- Carries two battery sockets between the rear legs of a drone. Pulling a plug cuts all drive power, so it must not give way.
- Zero is midway between two M4 clip bolts on the legs, 218.7 mm apart and level. Heights are from these bolts.
- Sockets: each is held by two M3 screws, 53 mm to either side, at heights of 3.7 and 41.7 mm. They lie on the rear face, with their mouths outboard and the plugs' axes 8 mm behind that face.
- Two batteries slide out to the rear underneath. Their tops are 9.8 mm below zero, over 76 mm to each side; leave at least 5 mm.
- Two 8.5 mm power leads cross forward near the middle, with their axes at 29.7 mm.
- The body's floor is at 59.7 mm.
- Load: 80 N outboard on either plug.
- Outdoors, rinsed daily; 2,000 a year.

All the fixings lie in one upright plane, and the plugs are pulled parallel to it, close behind. A flat plate is stiff in just that direction, so I cut it by laser from 2 mm 5052-H32 and need no bends.

The plate is a low bridge with two raised seats. In the middle its lower edge is 1.3 mm below the bolts, so the batteries pass with 8.5 mm to spare. The waist there is only 18 mm high, which leaves about 9 mm under the power leads. To each side it rises to carry a socket's two screws, and stops 13 mm short of the body's floor.

An 80 N pull acts about 23 mm above the bolts, which makes 1.8 N m. Even if the waist took it all, its 108 mm³ would see 17 MPa. The pull also acts 9 mm behind the middle of the plate's thickness, and so bends it on the flat with 0.72 N m. That way the waist has only 12 mm³, and would see 60 MPa. With 2 MPa of plain tension that makes 79 MPa, where 5052-H32 yields at about 190.

Corners are rounded to 5 mm, so that they don't catch leads or hands. The laser still leaves sharp edges, so the plate is deburred all round, holes too, before it is anodised.

CAD program (FreeCAD, mm):

```python
"""Plug bracket, drawn flat: y is the height above the ground, with the clip bolts at y = 360.3, and the rear face is z = 0."""

import math
import FreeCAD as App
import Part
from FreeCAD import Vector

M3_CLEAR = 3.4
M4_CLEAR = 4.5
SKID_X = 257
LEG_SPLAY = 20
FOAM_D = 32
SKID_Z = FOAM_D / 2
SHEET_T = 2
BRACKET_S = 374
P_CLIP_REACH = 21
MAIN_PLUG = (34, 16, 30)
MAIN_X = 70
MAIN_Z = 383


def polar(r, angle):
    return r * math.cos(math.radians(angle)), r * math.sin(math.radians(angle))


def turn(point, angle, about=(0, 0)):
    (c, s), x, y = polar(1, angle), point[0] - about[0], point[1] - about[1]
    return about[0] + c * x - s * y, about[1] + s * x + c * y


def mirrored(half):
    """A whole outline from its half on the +x side."""
    return half + [(-x, y) for x, y in reversed(half)]


BRACKET_BOLT = turn((SKID_X - P_CLIP_REACH, SKID_Z + BRACKET_S), LEG_SPLAY, (SKID_X, SKID_Z))
PLUG_SCREWS = mirrored([(MAIN_X - MAIN_PLUG[0] / 2, MAIN_Z + side * (MAIN_PLUG[2] / 2 + 4)) for side in (1, -1)])


def plug_bracket():
    """It bridges the packs' way out; the main leads pass over its waist."""
    (x, z), (seat, top), low = BRACKET_BOLT, PLUG_SCREWS[0], PLUG_SCREWS[1][1] - 5
    outline = [Vector(px, py, 0) for px, py in mirrored([(x - 22, low), (x - 12, z - 7), (x + 7, z - 7), (x + 7, z + 8), (seat + 22, MAIN_Z - 6), (seat + 7, top + 5), (seat - 7, top + 5), (seat - 22, MAIN_Z - 6)])]
    plate = Part.Face(Part.makePolygon(outline + outline[:1])).extrude(Vector(0, 0, SHEET_T))
    corners = [e for e in plate.Edges if e.BoundBox.ZLength > SHEET_T / 2]
    plate = plate.makeFillet(5, corners)

    holes = [Part.makeCylinder(M4_CLEAR / 2, SHEET_T + 2, Vector(px, py, -1)) for px, py in [(x, z), (-x, z)]]
    holes += [Part.makeCylinder(M3_CLEAR / 2, SHEET_T + 2, Vector(px, py, -1)) for px, py in PLUG_SCREWS]
    return plate.cut(holes)


bracket = plug_bracket()

result = bracket
Part.show(result)
```
